Idle rollers press a probe against its drive rollers, and one of them also measures the probe's travel. This part is the core of such a roller.

- Tyre: polyurethane, bore 70 mm before fitting, 36 mm wide, to be held by stretch. One turn equals 264 mm of probe travel.
- Axle: fixed, 15 mm across, with two ball bearings 15 × 32 × 9 mm. The space between the arms is 38 mm, with a 1 mm shim on each side.
- Pickup: an M12 barrel facing one end, 27 mm from the axis and 1 mm away. It senses gaps in steel and gives four counts a gap. Steps of 7 mm of travel or finer are wanted.
- Load: 1.4 kN radial at 58 turns a minute.
- Outdoors under a cover.
- All idle rollers use the same part: 480 a year.

The pickup needs steel with regular gaps, so the hub itself becomes the measuring wheel. Twelve blind holes on a radius of 27 mm give 264 / (12 × 4) = 5.5 mm a count. They are 7 mm across at a spacing of 14 mm, so hole and land are about equal and the signal is even. At 4 mm deep plus the drill point they stay well inside the hub.

I turn it from C45 bar in two set-ups and zinc plate it. It is 36 mm wide, like the tyre, and fills the space between the shims. The 72 mm rim stretches the tyre by 2 mm, and knurling helps it to hold.

Each end has a bearing seat 9 mm deep, bored 0.02 mm under the bearing so that the turning outer ring sits tight. The bore is plugged during plating: 0.008 mm of zinc on its wall would close the seats by 0.016 mm, raise the grip to 0.036 mm and take up the bearings' play. Between the seats the bore narrows to 27 mm, which leaves a 2.5 mm shoulder for each ring.

The model, in CadQuery:

```python
"""Idle hub. Knurled for its tyre; the rim is drawn plain"""

import cadquery as cq

EDGE = 0.5  # lead-in on turned pieces
BEARING_D, BEARING_WIDTH = 32, 9
BEARING_LIP, SEAT_GRIP = 5, 0.02
ROLLER_W = 36
HUB_D = 72
PICKUP_R = 27
COUNT_HOLES = 12
COUNT_D = 7
COUNT_DEEP = 4

web, seat = BEARING_D - BEARING_LIP, BEARING_D - SEAT_GRIP

# Hub with a bearing seat in each end
hub = (
    cq.Workplane("XY")
    .circle(HUB_D / 2)
    .circle(web / 2)
    .extrude(ROLLER_W)
    .cut(cq.Workplane("XY").circle(seat / 2).extrude(BEARING_WIDTH))
    .cut(
        cq.Workplane("XY", origin=(0, 0, ROLLER_W - BEARING_WIDTH))
        .circle(seat / 2)
        .extrude(BEARING_WIDTH)
    )
)
hub = hub.faces("<Z or >Z").edges().chamfer(EDGE)
hub = hub.edges(cq.selectors.RadiusNthSelector(0)).chamfer(EDGE)

# Count holes with drilled points
count_hole = (
    cq.Workplane("XZ")
    .polyline([
        (0, 0),
        (COUNT_D / 2, 0),
        (COUNT_D / 2, COUNT_DEEP),
        (0, COUNT_DEEP + 0.3 * COUNT_D),
    ])
    .close()
    .revolve(360, (0, 0), (0, 1))
    .val()
)
count_holes = (
    cq.Workplane("XY")
    .polarArray(PICKUP_R, 180 / COUNT_HOLES, 360, COUNT_HOLES)
    .eachpoint(lambda loc: count_hole.moved(loc))
)

result = hub.cut(count_holes)
```
